To find its zero position, a robot's turning column carries a V notch past a fixed feeler. This part holds the feeler's cartridge on the robot's base. 400 are needed a year.

Datum: the robot's axis (x 0) and the mounting pad (z 0); x runs outward.

- Pad: x 186 to 224, y ±26, with M8 threads at (205, ±12). Two 6 mm dowels stand 8 high at (218, ±16).
- Cartridge: M12 thread, 26 long, pointing at the axis at z 91, y 0; its hexagon seats at x 288.
- The column's lug sweeps out to radius 253 between z 81 and 101. Below it the column stays inside radius 176.
- Load: the push of a dial gauge, and knocks from hands and tools.
- The part must return to the same place after removal.
- Dusty shop air.

Position matters here, not strength. An L of 6061, milled from plate in its side view, puts the foot and the cartridge's face in one piece with no weld to pull them.

The foot is 22 mm thick and 46 wide. Its two dowel holes are reamed to 6.02 mm, 32 apart, so the dowels fix the place and the M8 screws only clamp through 9 mm holes. The holes are 9 deep for dowels that stand 8 high.

The upright runs from x 262 to 288. Its inner face clears the sweeping lug by 9 mm, and its 26 mm thickness gives the cartridge thread its full length. An 11 mm radius in the corner stiffens the L and suits a large cutter. The part ends at z 104, 13 mm above the cartridge's axis. It is tumbled and painted, with the foot's underside, the dowel holes, the cartridge's thread and the face round it masked: a coat of 0.05 mm would shut the dowel holes to 5.92 mm.

CAD program (OpenSCAD, mm):

```openscad
// Gauge bracket.

$fn = 96;
eps = 0.01;

CLEAR = 9;  // M8
BOND = 0.02;  // play of a dowel in the hole that it slides into
CLOCK_DOWEL = [6, 16];  // it clocks each joint that a zero mark depends on

BASE_TOP = 215;
GAUGE_SEAT = BASE_TOP + 2;
GAUGE_SCREWS = [[205, -12], [205, 12]];
GAUGE_DOWELS = [[218, -16], [218, 16]];
GAUGE_WIDE = 46;
GAUGE_FOOT = 22;
LUG_FROM = 298;
LUG_TO = 318;
GAUGE_SIDE = [
    [192, 4, 4],
    [284, 4, 4],
    [284, 100, 4],
    [266, 100, 4],
    [251, GAUGE_FOOT + 11, -11],
    [192, GAUGE_FOOT - 4, 4]
];
CARTRIDGE = [288, 0, (LUG_FROM + LUG_TO) / 2 - GAUGE_SEAT];
CARTRIDGE_D = 12;
CARTRIDGE_DEPTH = 26;

function polar(r, degrees) = r * [cos(degrees), sin(degrees)];

// The outward normal, in degrees, of the line that runs from circle a to circle b.
function tangent(a, b) =
    atan2(b[1] - a[1], b[0] - a[0])
    - acos((a[2] - b[2]) / norm([b[0] - a[0], b[1] - a[1]]));

// The face inside a band laid anticlockwise round circles [x, y, radius]; a negative radius is a hollow.
module outline(circles) {
    count = len(circles);
    polygon([
        for (k = [0 : count - 1])
            let (
                c = circles[k],
                come = tangent(circles[(k + count - 1) % count], c),
                go = tangent(c, circles[(k + 1) % count]),
                turn = ((go - come) % 360 + 360) % 360 - (c[2] < 0 ? 360 : 0),
                steps = ceil($fn / 4)
            )
            for (i = [0 : steps])
                [c[0], c[1]] + polar(c[2], come + turn * i / steps)
    ]);
}

module screw_holes() {
    for (p = GAUGE_SCREWS)
        translate([p[0], p[1], -eps])
            cylinder(d = CLEAR, h = GAUGE_FOOT + 2 * eps);
}

// The clocking dowels are pressed half way into one piece, and slide into its mate.
module dowel_holes() {
    for (p = GAUGE_DOWELS)
        translate([p[0], p[1], -eps])
            cylinder(d = CLOCK_DOWEL[0] + BOND, h = CLOCK_DOWEL[1] / 2 + 1 + eps);
}

module cartridge_hole() {
    translate(CARTRIDGE + [eps, 0, 0])
        rotate([0, -90, 0])
            cylinder(d = CARTRIDGE_D, h = CARTRIDGE_DEPTH + 2 * eps);
}

module bracket() {
    difference() {
        rotate([90, 0, 0])
            linear_extrude(height = GAUGE_WIDE, center = true)
                outline(GAUGE_SIDE);
        screw_holes();
        dowel_holes();
        cartridge_hole();
    }
}

bracket();
```
